- Carries a toy robot's upper body on its waist pivot. Datum: the point where the waist axis crosses the line of the lower side screws.
- Waist: an M4 screw, head above the part, head 6.2 mm across. The part turns between that head and a nut whose top face is 6 mm below the datum.
- Sides: two M4 screws on each side, running inward. The lower pair is on the datum line; the upper pair is 13 mm up the torso. The waist axis leans back 25° from that direction.
- It fits between two flanges whose inner faces are 36.4 mm apart.
- The pivot slips at 0.2 N m. Forcing the hips puts 0.5 N m on the part about the side-to-side axis.
- 50,000 a year.

The part is a channel, 36.4 mm over its flanges, with its web 6 mm below the lower screws. It is pressed from 0.8 mm DC01 in a progressive die and nickel plated.

The forced hips settle the web. Each half twists under 0.25 N m. A 10 mm strip would see 3 × 250 / (10 × 0.8²) = 117 MPa in shear, where soft steel may yield; at 18 mm it is 65 MPa, with more at the rim of the screw's head, to be tested. The web reaches 11 mm forward of the waist hole and 7 mm back, because the upper screws lie forward.

On one screw a side, the bracket could tilt about the screw line. So each flange runs on as a slanting lug to the upper screw, 11.8 mm up the waist axis and 5.5 mm forward. The lugs end in 5 mm radii round their 4.2 mm holes.

The model, in build123d:

```python
"""Waist bracket. The origin is the waist hole in the web's lower face, 6 mm below the brief's datum; x runs forward, y sideways and z up the waist axis."""

from math import asin, atan2, cos, hypot, radians, sin, tan
from build123d import *

long_pitch = 13
hole_d = 4.2
wide = 10
sheet = 0.8
bend_r, k_factor = sheet, 0.38
belly_span = 38
waist_span, waist_reach, waist_front, waist_rear = belly_span - 2 * sheet, 6, 11, 7
plate_r = 2.5
waist_tilt = 25


def allowance(angle, radius=bend_r, k=k_factor):
    return radians(abs(angle)) * (radius + k * sheet)


def gain(angle):
    """What a leg gains in the blank against its length to the corner of the middle plane."""
    return allowance(angle) / 2 - (bend_r + sheet / 2) * tan(radians(abs(angle)) / 2)


def fold_axis(y, angle):
    side = 1 if y > 0 else -1
    return Axis((0, y - side * allowance(angle) / 2, sheet + bend_r if angle > 0 else -bend_r), (side * angle, 0, 0))


def facet(folds, y):
    """Where the part of the blank at y lies after folding."""
    place = Location()
    for at, angle in sorted(folds, key=lambda fold: abs(fold[0])):
        if y / at > 1:
            side, centre = (1 if at > 0 else -1), Pos(fold_axis(at, angle).position)
            place *= centre * Rot(side * angle, 0, 0) * centre.inverse() * Pos(0, -side * allowance(angle))
    return place


def outline(*corners):
    """A face whose edge runs anticlockwise round arcs (x, y, radius); a negative radius is an inside corner."""
    runs = []
    for (x0, y0, r0), (x1, y1, r1) in zip(corners, corners[1:] + corners[:1]):
        way = atan2(y1 - y0, x1 - x0) - asin((r1 - r0) / hypot(x1 - x0, y1 - y0))
        runs.append(((x0 + r0 * sin(way), y0 - r0 * cos(way)), (x1 + r1 * sin(way), y1 - r1 * cos(way)), (cos(way), sin(way))))
    with BuildSketch() as face:
        with BuildLine():
            for (start, end, way), following in zip(runs, runs[1:] + runs[:1]):
                Line(start, end)
                TangentArc(end, following[0], tangent=way)
        make_face()
    return face.sketch


def two_folds(flat, *ends):
    """The folds of a strip whose two ends are (reach, angle), and where its end holes lie in the blank."""
    folds = [(way * (flat / 2 + gain(angle)), angle) for way, (_, angle) in zip((-1, 1), ends)]
    return folds, [way * (flat / 2 + 2 * gain(angle) + reach) for way, (reach, angle) in zip((-1, 1), ends)]


def both_ends(flat, reach, angle):
    folds, holes = two_folds(flat, (reach, angle), (reach, angle))
    return folds, holes[1]


def channel(span, reach):
    return both_ends(span - sheet, reach - sheet / 2, 90)


waist_folds, waist_hole = channel(waist_span, waist_reach)


def blank_waist_bracket():
    """A channel whose wide web bears the torque of both hips; its lugs slant up to the upper screw on each side, so that it cannot tilt."""
    x, y = long_pitch * sin(radians(waist_tilt)), waist_hole + long_pitch * cos(radians(waist_tilt))
    near, far, root = waist_front - plate_r, plate_r - waist_rear, waist_folds[1][0] + plate_r
    with BuildSketch() as blank:
        add(outline((x, -y, wide / 2), (near, -root, plate_r), (near, root, plate_r), (x, y, wide / 2), (far, root, plate_r), (far, -root, plate_r)))
        with Locations((x, -y), (0, -waist_hole), (0, 0), (0, waist_hole), (x, y)):
            Circle(hole_d / 2, mode=Mode.SUBTRACT)
    return blank.sketch


blank = blank_waist_bracket()
folds = waist_folds

box = blank.bounding_box()
ends = sorted([box.min.Y - 1, box.max.Y + 1, *(y + side * allowance(angle) / 2 for y, angle in folds for side in (-1, 1))])
with BuildPart() as part:
    for start, end in zip(ends[::2], ends[1::2]):
        with BuildSketch(Plane(facet(folds, (start + end) / 2))):
            add(blank)
            with Locations((box.center().X, (start + end) / 2)):
                Rectangle(box.size.X + 2, end - start, mode=Mode.INTERSECT)
        extrude(amount=sheet)
    for y, angle in folds:
        axis, before = fold_axis(y, angle), facet(folds, 0.99 * y)
        line = blank.face().intersect(Edge.make_line((box.min.X - 1, y), (box.max.X + 1, y))).edges()[0]
        with BuildSketch(Plane(before * Pos(line.center().X, axis.position.Y, sheet / 2) * Rot(90, 0, 0))):
            Rectangle(line.length, sheet)
        revolve(axis=Axis((before * Pos(axis.position)).position, axis.direction), revolution_arc=abs(angle))

result = part.part
```
